Two front castors let a robotic mower turn on the spot, and this part links each castor's wheel to its swivel. Heights count from the ground: the upright swivel axis has a 608 bearing (8 mm bore) at 115 to 122 mm and a plain bush for an 8 mm stem up to 157, topped by a 1.6 mm washer, and the stem must be held both ways. The wheel is 90 mm across and 36 wide, with a hub 27 long and an 8.2 mm bore; it is centred on the swivel axis seen from the front, its axle level at 45 mm and 25 mm behind that axis, and it runs between two 1.6 mm washers with about 1 mm of play, because it swells when wet. Allow 65 N upward on the wheel, mud and wet grass, and 30,000 pieces a year.

One 8 mm bar can be stem, arm and axle at once, which leaves no joint to loosen or rust. It is bright stainless 304, bent at a centreline radius of 12 mm.

From the stem the bar runs level at 99 mm, 5 mm clear above the wheel, then down a leg 32 mm to the side, 10 mm clear of the tread, and back through the hub as the axle. A fork would need two legs and a separate axle.

Clips in four grooves hold everything. A 7.6 mm groove under the ball bearing takes a circlip that carries the mower's weight; one above the bush keeps the stem from dropping out. The two on the axle leave 28.3 mm between the washers, so the hub has 1.3 mm of play. The grooves are milled after bending. The weakest section is the 6 mm groove next to the leg: 65 N x 16 mm / 21 mm³ = 49 MPa, far below yield.

The model, in FreeCAD:

```python
"""Castor rod."""

import math
import FreeCAD as App
import Part
from FreeCAD import Vector

CASTOR_R = 45
TRAIL = 25
ROD_D, ROD_BEND, ROD_LEG, ROD_RUN_Z, ROD_TOP, ROD_END = 8, 12, 32, 99, 162, -19
TOWER_Z = (115, 155)
CLIP_GROOVE = (6, 0.75)
STEM_CLIP = 158.8
AXLE_CLIPS = (-16.5, 15.75)
RING_GROOVE = (7.6, 0.9)

X, Z = Vector(1, 0, 0), Vector(0, 0, 1)


def groove(d, width, at, axis):
    """A ring that cuts a groove down to d, from at along axis."""
    return Part.makeCylinder(6, width, at, axis).cut(Part.makeCylinder(d / 2, width, at, axis))


ROD_CORNERS = [
    Vector(0, 0, ROD_TOP),
    Vector(0, 0, ROD_RUN_Z),
    Vector(ROD_LEG, TRAIL, ROD_RUN_Z),
    Vector(ROD_LEG, TRAIL, CASTOR_R),
    Vector(ROD_END, TRAIL, CASTOR_R),
]

# Every bend is a right angle, so its arc starts ROD_BEND from the corner
edges = []
start = ROD_CORNERS[0]
for before, corner, after in zip(ROD_CORNERS, ROD_CORNERS[1:], ROD_CORNERS[2:]):
    u = (before - corner).normalize()
    v = (after - corner).normalize()
    a = corner + u * ROD_BEND
    b = corner + v * ROD_BEND
    mid = corner + (u + v) * (ROD_BEND * (1 - math.sqrt(0.5)))
    edges.append(Part.LineSegment(start, a).toShape())
    edges.append(Part.Arc(a, mid, b).toShape())
    start = b
edges.append(Part.LineSegment(start, ROD_CORNERS[-1]).toShape())
path = Part.Wire(edges)

profile = Part.Wire([Part.makeCircle(ROD_D / 2, ROD_CORNERS[0], Z)])
p = path.makePipeShell([profile], True, False)

ends = (ROD_CORNERS[0], ROD_CORNERS[-1])
p = p.makeChamfer(0.5, [e for e in p.Edges if min((e.CenterOfMass - c).Length for c in ends) < 0.01])

d, width = CLIP_GROOVE
grooves = [groove(*RING_GROOVE, Vector(0, 0, TOWER_Z[0] - RING_GROOVE[1]), Z)]
grooves.append(groove(d, width, Vector(0, 0, STEM_CLIP), Z))
grooves += [groove(d, width, Vector(x, TRAIL, CASTOR_R), X) for x in AXLE_CLIPS]
for g in grooves:
    p = p.cut(g)

result = p
Part.show(result)
```
